An electric fuel pump hangs in a plastic sleeve inside a petrol tank, and something has to keep it from dropping out of the bottom. That is your part.

Datum: the sleeve's axis, at the lower edge of its two windows. The sleeve's bore is 41.4 mm and ends 3 mm below the datum. The windows face each other, 10 mm wide and 3.5 mm high, in wall sections slotted so that they can spring outward.

Above sits a rubber cup with six 3 mm pips on a 17 mm radius. Unloaded, they end 5 mm above the datum; they need 1 mm of squeeze. The pump's inlet spout, 14 mm across with the strainer's neck on it and 7 mm off centre, passes down through your part at any angle.

Outlet pressure pushes the pump down with 33 N and its weight adds 3 N. It is fitted from below, once, without tools. 100,000 a year.

Fitting from below without tools suggests a snap ring, so I mould it in acetal, which stands petrol. It is 41.0 mm across, an easy fit in the sleeve, and 6 mm high: that puts its top 1 mm above the free ends of the pips and gives the squeeze.

The top is a 2 mm plate under the pips, with a 2 mm skirt below it for stiffness. A round 30 mm hole clears the spout, which reaches 14 mm from the axis, whichever way the pump is turned.

Two catches, 9.4 mm wide, stand out 0.7 mm beyond the sleeve's bore. They slope on the upper side to spread the sleeve on the way in, and are flat below to sit on the windows' edges. The pump's 36 N puts 2.7 MPa on their 6.6 mm² each; new pips may press harder. The mould parts at the lower edge, under the catches, so it needs no slides.

CAD program (CadQuery, mm):

```python
"""Retainer; the brief's datum, the lower edge of the windows, is at z = RETAINER_Z."""

from math import radians, tan
import cadquery as cq

DRAFT, WALL, PLAY = 0.6, 2, 0.2
BARB = 0.7
SLEEVE_BORE = 41.4
RETAINER_Z = 15
RETAINER_H = 6
RETAINER_WINDOW = 10
INLET_ROOM = 30


def lean(height):
    """How far a drafted face moves in over a height."""
    return abs(height) * tan(radians(DRAFT))


def turned(*corners):
    """A profile of corners (radius, z), revolved about z."""
    return cq.Workplane("XZ").polyline(corners).close().revolve(360, (0, 0, 0), (0, 1, 0))


def post(d, root, tip):
    """A boss or core pin of diameter d at its root, drafted toward its tip."""
    return turned((0, root), (d / 2, root), (d / 2 - lean(tip - root), tip), (0, tip))


r, top = SLEEVE_BORE / 2, RETAINER_Z + RETAINER_H
base = cq.Workplane("XY", origin=(0, 0, RETAINER_Z))

barbs = turned(
    (0, RETAINER_Z),
    (r + BARB, RETAINER_Z),
    (r + BARB - 0.1, RETAINER_Z + 0.8),
    (r - 0.4, RETAINER_Z + 3.3),
    (0, RETAINER_Z + 3.3),
).intersect(base.box(RETAINER_WINDOW - 2 * 0.3, 50, RETAINER_H, centered=(True, True, False)))

ring = (
    post(SLEEVE_BORE - 2 * PLAY, RETAINER_Z, top)
    .faces(">Z").edges().fillet(0.6)
    .union(barbs)
    .cut(post(SLEEVE_BORE - 2 * PLAY - 2 * WALL, RETAINER_Z, top - WALL))
    .cut(base.circle(INLET_ROOM / 2).extrude(RETAINER_H))
)

result = ring
```
